- Turns a docking hook's pivot through 105° and holds it when the motor is off.
- Worm: stainless steel, single start, left-hand, module 0.4, pitch diameter 4.6 mm. Its axis crosses the pivot's at right angles, 5.5 mm above it.
- Pivot: 2.97 mm, with a flat 0.985 mm from its axis that drives the wheel.
- The wheel sits in a slot 3.2 mm wide; the floor is 3.9 mm below the pivot's axis.
- Torque on the wheel: 0.06 N m at the motor's current limit. Speed: 15 rpm, a few seconds at a time.
- Greased for life, indoors.
- 50 pieces a year.

Centre distance and worm fix the size: 2 × 5.5 − 4.6 = 6.4 mm pitch diameter, which is 16 teeth of module 0.4.

The worm is stainless, so I make the wheel of phosphor bronze, which slides on it without galling. The teeth are hobbed straight across at the worm's 5° lead angle, left-hand like the worm. A throated wheel would wrap the worm better but needs a hob of the worm's own size. For short strokes under 0.06 / 0.0032 = 19 N, plain helical teeth can bed in by themselves.

A width of 3 mm fills the slot with 0.1 mm free on each side, and the 7.2 mm outside diameter clears the floor by 0.3 mm. The bore is D-shaped, so the pivot's flat carries the torque and sets the angle. A chamfer at one end guides the pivot in.

CAD program (build123d, mm):

```python
"""Right worm wheel."""

import math
from build123d import *

LEAD_IN = 0.3  # chamfer on a bore or pocket that takes a piece
SHAFT_D, SHAFT_FLAT = 3, 1  # the bore for the pivot; its flat's distance from the axis
FINE_W = 3
FINE_BACKLASH = 0.04
WORM_M = 0.4
WORM_D = 4.6
WORM_WHEEL_TEETH = 16
WORM_ANGLE = math.degrees(math.atan(WORM_M / WORM_D))
CUT = Mode.SUBTRACT
UPRIGHT = (Align.CENTER, Align.CENTER, Align.MIN)
Z = Vector(0, 0, 1)
SIDES = (-1, 1)


def polar(radius, degrees):
    return radius * math.cos(math.radians(degrees)), radius * math.sin(math.radians(degrees))


def lead_in(at, way, d):
    """The chamfer at a bore's mouth, as a 90 degree countersink leaves it."""
    with Locations(Plane(at, z_dir=way)):
        Cone(d / 2 + LEAD_IN, 0.2, d / 2 + LEAD_IN - 0.2, align=UPRIGHT, mode=CUT)


def d_bore(z0, z1):
    """The bore for a 3 mm shaft whose flat faces +x."""
    with BuildSketch(Plane.XY.offset(z0), mode=Mode.PRIVATE) as outline:
        Circle(SHAFT_D / 2)
        with Locations((SHAFT_FLAT, 0)):
            Rectangle(SHAFT_D, SHAFT_D, align=(Align.MIN, Align.CENTER), mode=CUT)
    extrude(outline.sketch, z1 - z0, mode=CUT)


def flank(module, teeth, shift, thinner, radius):
    """Half the angle, in degrees, that a 20 degree involute tooth spans at a radius."""
    pressure, pitch_r = math.radians(20), module * teeth / 2
    local = math.acos(min(1, pitch_r * math.cos(pressure) / radius))
    thickness = module * (math.pi / 2 + 2 * shift * math.tan(pressure)) - thinner
    return math.degrees(thickness / (2 * pitch_r) + math.tan(pressure) - pressure - math.tan(local) + local)


def tip_d(module, teeth, shift=0):
    return module * (teeth + 2 + 2 * shift)


def gear_outline(module, teeth, backlash, shift=0):
    """An involute wheel with a tooth on +x."""
    tip = tip_d(module, teeth, shift) / 2
    root = tip - 2.25 * module
    start = max(root, module * teeth / 2 * math.cos(math.radians(20)))
    radii = (start, (start + tip) / 2, tip)
    spans = [flank(module, teeth, shift, backlash, r) for r in radii]
    with BuildSketch(mode=Mode.PRIVATE) as outline:
        with BuildLine():
            for k in range(teeth):
                middle, step = 360 * k / teeth, 360 / teeth
                for side in SIDES:
                    ThreePointArc(*(polar(r, middle + side * a) for r, a in zip(radii, spans)))
                    if start > root:
                        Line(polar(root, middle + side * spans[0]), polar(start, middle + side * spans[0]))
                ThreePointArc(polar(tip, middle - spans[2]), polar(tip, middle), polar(tip, middle + spans[2]))
                ThreePointArc(polar(root, middle + spans[0]), polar(root, middle + step / 2), polar(root, middle + step - spans[0]))
        make_face()
    return outline.sketch


hand = -1

# Helical teeth without a throat, which bed in on the worm by a few thousandths
twist = hand * math.degrees(FINE_W * math.tan(math.radians(WORM_ANGLE)) / (WORM_M * WORM_WHEEL_TEETH / 2))
start = Pos(0, 0, -FINE_W / 2) * Rot(0, 0, -twist / 2) * gear_outline(WORM_M, WORM_WHEEL_TEETH, FINE_BACKLASH)
with BuildPart() as wheel:
    add(Solid.extrude_linear_with_rotation(start.face(), (0, 0, 0), (0, 0, FINE_W), twist))
    d_bore(-FINE_W / 2, FINE_W / 2)
    lead_in((0, 0, FINE_W / 2), -Z, SHAFT_D)

result = wheel.part
```
